Customers bolt their welding torches and grippers to this part, the last one on a 20 kg robot. Its outer face must follow ISO 9409-1-50-4-M6: four M6 on a 50 circle, a 31.5 H7 recess and a 6 H7 dowel hole on the same circle. Datum: the reducer's output face behind it, z outward. The tool face must lie at z = 23. The output is 80 mm across, free for 4.5 mm behind its face, with eight M5 threads on a 68 circle, the first at 22.5 degrees, and a 6 mm hole for an angle pin 12 mm off centre, at 180 degrees. Fixed screw heads round it leave a clear circle of 89.5 mm. A zeroing gauge needs a 6 mm reamed hole in the rim, at 180 degrees and z = 6. Peak loads are 98 N m of twist and 178 N m of bending. Tools are changed often, in dust. 400 a year.

Frequent tool changes wear threads and dowel holes, so this is steel C45, blackened, although aluminium would be lighter. It is turned, recess included, and the ISO holes are then drilled, tapped and reamed from the tool face.

The diameter is 88 mm, which clears the fixed screw heads by 0.75 mm all round. At the back an 80 mm recess, 4 mm deep, centres it on the output, so the total thickness is 23 + 4 = 27 mm. A reamed hole in that recess takes the angle pin.

Eight M5 screws fix it from the front, their heads 7 mm deep and so 2 mm below the tool face. At about 9 kN each they grip 8 x 9 x 0.15 x 34 = 367 N m by friction, well over the 98 needed. Bending pulls the worst one with 4 x 178 / (8 x 0.068) = 1.3 kN. A 16 mm hole through the centre saves weight.

The part in CadQuery (millimetres):

```python
"""Tool flange. Here z = 0 is its back rim: the reducer's output face lies at z = 4 and the tool face at z = 27."""

import math
import cadquery as cq

FLANGE_L = 150                          # J5 to the tool face
PITCH = {6: 1}
TAP_DRILL = {6: 5}
CLEAR = {5: 5.5}
DOWEL_D = 6
DOWEL_SHANK = 9
ZERO_DEPTH = 8                          # of the reamed holes for the pins of the zeroing gauge
POINT = 140                             # of the drills on the mill
JIG_POINT = 118                         # of the drills in a jig


def polar(r, angle):
    return r * math.cos(math.radians(angle)), r * math.sin(math.radians(angle))


def circle_of(count, d, start=0):
    """A bolt circle."""
    return [polar(d / 2, start + 360 * k / count) for k in range(count)]


R6_OUT, R6_OUT_Z = 80, 28
R6_OUT_BOLT, R6_OUT_BOLTS = 5, circle_of(8, 68, 22.5)
R6_DOWEL = [(-12, 0)]
J6_SEAT_Z = -99
J6_ZERO_Z = 10
TOOL_D, TOOL_T, TOOL_SEAT = 88, 27, 7
ISO_PCD, ISO_RECESS, ISO_RECESS_H = 50, 31.5, 6                 # ISO 9409-1-50-4-M6


def turned(profile):
    """A solid of revolution through (radius, height) corners."""
    return cq.Workplane("XZ").polyline(profile).close().revolve(360, (0, 0, 0), (0, 1, 0))


def holes(plane, spots, d, depth, drill, drilled, point):
    """Blind holes into a plane: full size to depth, then the drill's size to drilled, and its point."""
    cone = drill / 2 / math.tan(math.radians(point / 2))
    pilot = [(drill / 2, -depth)] if drilled > depth else []
    tool = turned([(0, 1), (d / 2, 1), (d / 2, -depth), *pilot,
                   (drill / 2, -drilled), (0, -drilled - cone)]).val()
    return cq.Workplane(plane).pushPoints(spots).eachpoint(lambda loc: tool.moved(loc), True)


def reamed(plane, spots, depth, jig=False):
    """Dowel holes; reamed in a jig, a hole goes 1 deeper."""
    return holes(plane, spots, DOWEL_D, depth + 1 if jig else depth,
                 DOWEL_D - 0.1, depth + 1, JIG_POINT if jig else POINT)


TOOL_RECESS = -J6_SEAT_Z + R6_OUT_Z - FLANGE_L + TOOL_T
TOOL_OUTSIDE = [(TOOL_D / 2 - 0.5, 0), (TOOL_D / 2, 0.5), (TOOL_D / 2, TOOL_T - 1), (TOOL_D / 2 - 1, TOOL_T)]
TOOL_INSIDE = [(ISO_RECESS / 2 + 0.5, TOOL_T), (ISO_RECESS / 2, TOOL_T - 0.5), (ISO_RECESS / 2, TOOL_T - ISO_RECESS_H), (8, TOOL_T - ISO_RECESS_H),
               (8, TOOL_RECESS), (R6_OUT / 2, TOOL_RECESS), (R6_OUT / 2, 0.5), (R6_OUT / 2 + 0.5, 0)]

FACE = cq.Plane((0, 0, TOOL_T), (1, 0, 0), (0, 0, 1))
BACK = cq.Plane((0, 0, TOOL_RECESS), (1, 0, 0), (0, 0, -1))
FRONT = cq.Plane((-TOOL_D / 2, 0, J6_ZERO_Z), (0, 1, 0), (-1, 0, 0))

# output screws and their heads
flange = (
    turned(TOOL_OUTSIDE + TOOL_INSIDE)
    .copyWorkplane(cq.Workplane(FACE))
    .pushPoints(R6_OUT_BOLTS)
    .cboreHole(CLEAR[R6_OUT_BOLT], 9.5, TOOL_SEAT)
)

# ISO 9409 screws and dowel
flange = flange.cut(holes(FACE, circle_of(4, ISO_PCD, 45), 6, 12, TAP_DRILL[6], 12 + 1.6 * PITCH[6], POINT))
flange = flange.cut(reamed(FACE, [(ISO_PCD / 2, 0)], 8))

# dowel to the reducer
flange = flange.cut(reamed(BACK, R6_DOWEL, DOWEL_SHANK, jig=True))

# zeroing hole
flange = flange.cut(reamed(FRONT, [(0, 0)], ZERO_DEPTH, jig=True))

result = flange
```
